Two flat-bottomed radio units ride on top of round arm tubes, one unit per arm, and each needs a seat that stops it rocking. I want one part for both.

The tube is 82.55 mm in diameter. The larger unit is 160 mm long, 60 mm wide and 88 mm high, and weighs 420 g. Three cable ties, each 7.6 mm wide, go round unit and tube. From the first tie, the others are 25 and 65 mm further along the arm. The smaller unit is 80 × 60 × 44 mm, weighs 110 g and has a single tie at its middle.

The ties run from the units' upper edges to the tube and should bear on nothing else. The seat is outdoors in sun and salt air, and sees vibration in flight. We need 40 a year.

A block with a hollow underside turns the round tube into a flat seat. I print it in ASA, which stands up to the sun, and paint it. Standing on its end, the section is the same all the way up and needs no support.

The length is 80 mm. That puts material under all three ties of the larger unit, which span 65 mm, and matches the smaller unit's full length.

The underside follows the tube's 82.55 mm diameter, giving a broad face to bond. The flat top lies 46 mm above the tube's axis, so 4.7 mm remains over the crown and about 16 mm at the edges. At 56 mm wide, the seat stays 2 mm inside the unit on each side. The ties then pass from unit to tube without touching it and pull the unit squarely down.

The model, in build123d:

```python
"""Saddle."""

from build123d import *

ARM_D = 82.55
SADDLE = (80, 56, 20)
SADDLE_TOP = 46


def block(x0, x1, y0, y1, z0, z1, mode=Mode.ADD):
    """A box between two corners, in the part that is being built."""
    with Locations(((x0 + x1) / 2, (y0 + y1) / 2, (z0 + z1) / 2)):
        Box(abs(x1 - x0), abs(y1 - y0), abs(z1 - z0), mode=mode)


def rod(d, z0, z1, mode=Mode.ADD):
    """A cylinder on z, in the part that is being built."""
    with Locations((0, 0, (z0 + z1) / 2)):
        Cylinder(d / 2, abs(z1 - z0), mode=mode)


length, width, height = SADDLE
with BuildPart() as saddle:
    block(-width / 2, width / 2, SADDLE_TOP - height, SADDLE_TOP, -length / 2, length / 2)
    rod(ARM_D, -length, length, Mode.SUBTRACT)

result = saddle.part
```
